A power converter sits on the outside of a pallet stacker's side panel and needs a cover; we make 300 trucks a year. Measure from the converter's centre and the panel's face. It is 76 wide, 216 high and 40 deep. A cable comes out of the truck 273 below and 12 forward and must be covered too. Four 52 mm posts with M6 threads stand at 33 back and 321 below, 33 back and 250 below, 32 forward and 195 below, and 16 back and 170 above. The panel ends 43 back; behind that edge a mast channel lies 26 mm deeper than the panel's face, and the gap must be closed. Stay within 60 forward, 120 back, 245 above and 370 below, and 100 mm deep. Expect knocks from pallets.

It is a folded box in 2 mm DC01: steel because pallets will hit it, and laser cut and bent because that needs no tool of its own. The face lies on the four posts, 52 mm off the panel, and leaves 12 mm over the converter. Four 6.6 mm holes take the screws.

The box is 127 wide and 580 high, enough to reach from the cable's exit to above the top post. Its top corners are chamfered by 34. Five walls fold back from the face, each ending 1 mm short of its corner so that the bends don't tear, and the corners need no welding.

Three walls stop 0.5 mm off the panel. The rear one and the rear chamfer's are 23 mm deeper: they pass behind the panel's edge and reach in to 3.5 mm from the mast channel, which closes the gap. If the chamfer's wall stopped at the panel like the other three, a corner of about 30 x 26 mm would stay open. It passes the panel's edge with 4 mm to spare. The bottom is open, so dirt falls out. The long walls' edges are broken before powder coating, as hands will meet them.

The model, in CadQuery:

```python
"""Pod. A folded box with a chamfered top. Its face lies on z = 0, and its rear wall and rear chamfer reach in to the mast.
x runs back and y up. The converter's centre is at x = -246, y = 450, and the panel's face at z = -52."""

import math

import cadquery as cq

FORK_W = 180
FORK_Y = 290
PLATE = 20
CHEEK_Y = FORK_Y - FORK_W / 2
WALL_HALF = 330
SHORT_POST = 52
CHANNEL_W = 40
MAST_GAP = 4  # from cheek to inner channel, and from inner to outer channel
INNER_Y = CHEEK_Y + PLATE + MAST_GAP + CHANNEL_W
OUTER_Y = INNER_Y + MAST_GAP + CHANNEL_W
PANEL_T = 4
POD_X, POD_Z, POD_CHAMFER, POD_T = (-294, -167), (88, 668), 34, 2
CLEAR = {3: 3.4, 4: 4.5, 5: 5.5, 6: 6.6, 8: 9, 10: 11, 16: 17.5}
Z = cq.Vector(0, 0, 1)

POD_POSTS = [(-213, 129), (-213, 200), (-278, 255), (-230, 620)]


def bent_wall(a, b, depth):
    """A wall that hangs from the edge a-b of the face by a quarter bend, clear of the corners by the relief."""
    start = cq.Vector(*a, 0)
    edge = cq.Vector(*b, 0) - start
    way = edge.normalized()
    inside = bend - POD_T
    level = POD_T - bend  # height of the bend's axis
    c = math.sqrt(0.5)
    return (
        cq.Workplane(cq.Plane(origin=start + way * relief, xDir=Z.cross(way), normal=way))
        .moveTo(-bend, 0.5 - depth)
        .lineTo(-bend, level)
        .threePointArc((-bend * c, level + bend * c), (0, POD_T))
        .lineTo(0, 0)
        .threePointArc((-inside * c, level + inside * c), (-inside, level))
        .lineTo(-inside, 0.5 - depth)
        .close()
        .extrude(edge.Length - 2 * relief)
    )


(x0, x1), (z0, z1), bend, relief = POD_X, POD_Z, 2 * POD_T, 1
corners = [(x0 + bend, z0), (x1 - bend, z0), (x1 - bend, z1 - POD_CHAMFER), (x1 - POD_CHAMFER, z1 - bend), (x0 + POD_CHAMFER, z1 - bend), (x0 + bend, z1 - POD_CHAMFER)]
depths = [SHORT_POST + WALL_HALF + PANEL_T - OUTER_Y - 3] * 2 + [SHORT_POST] * 3  # the rear wall and the rear chamfer's come first

pod = cq.Workplane("XY").polyline(corners).close().extrude(POD_T)
for a, b, depth in zip(corners[1:], corners[2:] + corners[:1], depths):
    pod = pod.union(bent_wall(a, b, depth))
pod = pod.cut(cq.Workplane("XY").pushPoints(POD_POSTS).circle(CLEAR[6] / 2).extrude(POD_T))

result = pod
```
